The hub joins knob to shaft in a turns-counting dial. It also carries the fine scale, trips the counter and serves as brake drum. Heights are from the panel.

- Shaft: 6.32 mm and round. The hub must be able to grip it at any angle, for zeroing, and pass 0.3 N·m.
- Base: a 10 mm bore between faces at 4.2 and 6.2 mm. The hub must not lift out.
- Brake shoe: inner radius 7.05 mm, from 6.2 to 7.7 mm high, pressing with 30 N.
- Counter pinion: axis 12 mm away, eight teeth of module 0.75 and 30°. Four reach 10.6 mm high, and the four between them 8.9 mm. It must move a quarter turn once per turn, and be locked otherwise.
- Lid: its top is at 10.7 mm, with a 32 mm hole.
- Scale: hundredths of a turn.
- Knob: 25 mm across, with a 13.2 mm socket.
- 3,000 a year.

So many levels on one axis, with teeth and a hundred ticks, suit a zinc casting. Only the fits are machined: bore, journal, circlip groove and one thread.

From below, a 9.95 mm journal turns in the base, held by a circlip. Next comes the brake drum, 7 mm in radius. Above it are two gear teeth, which move the pinion by two teeth, a quarter turn.

A round shoulder of 9.5 mm radius starts at 9.5 mm height. The pinion's short teeth pass under it, while two long ones straddle it and can't turn. Between the hub's teeth the shoulder is slotted, to let a long tooth through.

The skirt, 15.4 mm in radius, sits just above the lid's hole. Its cone carries a hundred ticks, every fifth one longer. A 13 mm stem takes the knob, and an M3 set screw in it grips the round shaft through about 3.3 mm of thread.

The model, in CadQuery:

```python
"""Dial hub."""

from math import acos, cos, pi, radians, sin, tan
import cadquery as cq

PLAY = 0.05  # running fits
LOOSE = 0.2
CLIP_GROOVES = {8: (7.6, 0.9), 10: (9.6, 1.1)}  # DIN 471: diameter, width
SHAFT_D = 6.35
GRUB_D = 3
WELL_Z = 4.2
DECK_Z = 6.2
DRAFT, CAST_R = 1.5, 0.4  # cast and moulded pieces
JOURNAL_D, HUB_Z, HUB_STEM_D, HUB_TOP, HUB_CORE_R, HUB_CORE_Z = 10, 2.4, 13, 20, 11, 12.3
DRUM_R, TEETH_Z, SHOULDER_Z, SHOULDER_R = 7, 8, 9.5, 9.5
SKIRT_R, SKIRT_Z, SKIRT_EDGE, TICKS, TICK_W, TICK_DEPTH = 15.4, 10.9, 0.6, 100, 0.3, 0.15
LONG_TICK, SHORT_TICK = 0.8, 0.45  # shares of a scale's width
KNOB_Z = 13.8
KNOB_D = 25
KNOB_SCREW_Z = 2.6
MODULE = 0.75
PRESSURE_ANGLE = 30
DEDENDUM = 0.85
BACKLASH = 0.15
HUB_TEETH = 24
CARRY_END = 27  # degrees by which the hub's two teeth have passed the pinion when the scale reads zero
HUB_CLIP_Z = WELL_Z - PLAY - CLIP_GROOVES[JOURNAL_D][1]
SLOPE = tan(radians(DRAFT))


def tooth(teeth, inner, outer, extra=0):
    """An involute tooth along +x between two radii, thicker than half a pitch by extra."""
    pitch_r, angle = MODULE * teeth / 2, radians(PRESSURE_ANGLE)
    flank = []
    for r in (inner, pitch_r, outer):
        roll = acos(min(1, pitch_r * cos(angle) / r))
        half = (pi * MODULE / 2 + extra) / (2 * pitch_r) + tan(angle) - angle - tan(roll) + roll
        flank.append((r * cos(half), r * sin(half)))
    other = [(x, -y) for x, y in flank]
    return (
        cq.Workplane("XY", origin=(0, 0, TEETH_Z))
        .moveTo(*other[0])
        .threePointArc(other[1], other[2])
        .threePointArc((outer, 0), flank[2])
        .threePointArc(flank[1], flank[0])
        .close()
        .extrude(SKIRT_Z - TEETH_Z)
    )


def tick(edge, top, share):
    """A groove up a conical scale, from its edge over a share of the way to its top."""
    (r0, z0), (r1, z1) = edge, [a + share * (b - a) for a, b in zip(edge, top)]
    return (
        cq.Workplane("XZ")
        .polyline([(r0, z0 - TICK_DEPTH), (r0 + TICK_W, z0 - TICK_DEPTH), (r1, z1 + 1), (r1, z1 - TICK_DEPTH)])
        .close()
        .extrude(TICK_W / 2, both=True)
        .val()
    )


def groove(root, width, z):
    """What a grooving tool takes from a shaft, from z upward."""
    return cq.Workplane("XY", origin=(0, 0, z)).circle(root).circle(root / 2).extrude(width)


def hub_casting():
    """The hub before it is bored, grooved and tapped."""
    root = MODULE * HUB_TEETH / 2 - DEDENDUM
    journal = (JOURNAL_D - PLAY) / 2
    edge, top = (SKIRT_R, SKIRT_Z + SKIRT_EDGE), (KNOB_D / 2, KNOB_Z)
    long_tick, short_tick = tick(edge, top, LONG_TICK), tick(edge, top, SHORT_TICK)
    driver, carry = tooth(HUB_TEETH, root - LOOSE, SHOULDER_R, -BACKLASH), 180 - CARRY_END

    hub = (
        cq.Workplane("XZ")
        .polyline([
            (0, HUB_Z), (journal, HUB_Z), (journal, DECK_Z + PLAY), (DRUM_R - PLAY, DECK_Z + PLAY),
            (DRUM_R, TEETH_Z), (root, TEETH_Z), (root, SKIRT_Z), (SKIRT_R, SKIRT_Z), edge, top,
            (HUB_CORE_R + LOOSE, KNOB_Z), (HUB_CORE_R, HUB_CORE_Z),
            (HUB_STEM_D / 2 + (KNOB_Z - HUB_CORE_Z) * SLOPE, HUB_CORE_Z),
            (HUB_STEM_D / 2 - (HUB_TOP - KNOB_Z) * SLOPE, HUB_TOP), (0, HUB_TOP),
        ])
        .close()
        .revolve(360, (0, 0, 0), (0, 1, 0))
        .edges()
        .filter(lambda e: abs(e.Center().z - HUB_CORE_Z) < 1e-3)
        .fillet(CAST_R)
    )

    # locking shoulder, slotted between the two teeth
    slot = (
        cq.Workplane("XY", origin=(0, 0, SHOULDER_Z))
        .polyline([(0, 0), *[(SKIRT_R, side * SKIRT_R * tan(pi / HUB_TEETH)) for side in (-1, 1)]])
        .close()
        .extrude(SKIRT_Z - SHOULDER_Z)
    )
    shoulder = (
        cq.Workplane("XY", origin=(0, 0, SHOULDER_Z))
        .circle(SHOULDER_R)
        .extrude(SKIRT_Z - SHOULDER_Z)
        .cut(slot)
    )
    hub = hub.union(shoulder.rotate((0, 0, 0), (0, 0, 1), carry))
    for side in (-1, 1):
        hub = hub.union(driver.rotate((0, 0, 0), (0, 0, 1), carry + side * 180 / HUB_TEETH))

    ticks = [
        (short_tick if k % 5 else long_tick).moved(cq.Location((0, 0, 0), (0, 0, 1), 360 * k / TICKS))
        for k in range(TICKS)
    ]
    return hub.cut(cq.Compound.makeCompound(ticks))


grub_hole = (
    cq.Workplane("YZ", origin=(0, 0, KNOB_Z + KNOB_SCREW_Z))
    .circle(GRUB_D / 2)
    .extrude(-KNOB_D)
)

result = (
    hub_casting()
    .faces(">Z")
    .workplane(origin=(0, 0, 0))
    .hole(SHAFT_D)
    .cut(groove(*CLIP_GROOVES[JOURNAL_D], HUB_CLIP_Z))
    .cut(grub_hole)
)
```
